Four motor pods serve as the legs of a 62 g toy drone. Each needs a soft, non-slip end that a worker can fit by hand and that a child won't pull off easily.

- Pod end: flat, 9 mm across, with a central 3.0 mm hole through a 1.2 mm floor. The hole's outer edge has a 0.3 mm chamfer.
- Inside the pod, at least 4 mm is free above that floor.
- The pod's end must stay 1 to 2 mm off the ground.
- Load: a quarter of the weight at rest; 15 N downward in a knock.
- Used on floors, paving and grass.
- 800,000 a year.
- No separate fastener or adhesive.

With no fastener allowed, the foot has to hold itself, so it is a rubber button, compression moulded in one piece.

The pad is 8 mm across and 1.3 mm thick, inside the pod's 9 mm end, with a 0.6 mm round at the ground edge. At 15 N its ground face sees about 0.4 MPa (15 N over the 36 mm² inside the round), which rubber takes easily.

A 3 mm neck, 1.2 mm long, fills the hole and matches the floor's thickness. Above it a 4.2 mm head grips 0.6 mm all round. The head tapers to 2.4 mm at its tip, so it starts in the hole by itself and is pushed through, while its square underside resists pulling out. It stands 1.6 mm high, well inside the free room. The mould parts at the pad's upper shoulder, where any flash is hidden against the pod.

The part in build123d (millimetres):

```python
"""Foot."""

from build123d import *

LEAD_IN = 0.3
SEAM = 27
CUP_DEPTH = 25.7
FOOT_D, FOOT_H = 8, SEAM - CUP_DEPTH
STEM_D, STEM_H, STEM_HEAD_D, STEM_HEAD_H = 3, 1.2, 4.2, 1.6  # the foot's head buttons through the pod's floor
UP = (Align.CENTER, Align.CENTER, Align.MIN)

neck = FOOT_H + STEM_H
with BuildPart() as foot:
    Cylinder(FOOT_D / 2, FOOT_H, align=UP)
    fillet(foot.edges().sort_by(Axis.Z)[0], 0.6)
    with BuildSketch(Plane.XZ):
        Polygon((0, FOOT_H), (STEM_D / 2, FOOT_H), (STEM_D / 2, neck), (STEM_HEAD_D / 2, neck), (STEM_HEAD_D / 2, neck + LEAD_IN),
                (STEM_D / 2 - LEAD_IN, neck + STEM_HEAD_H), (0, neck + STEM_HEAD_H), align=None)
    revolve(axis=Axis.Z)

result = foot.part
```
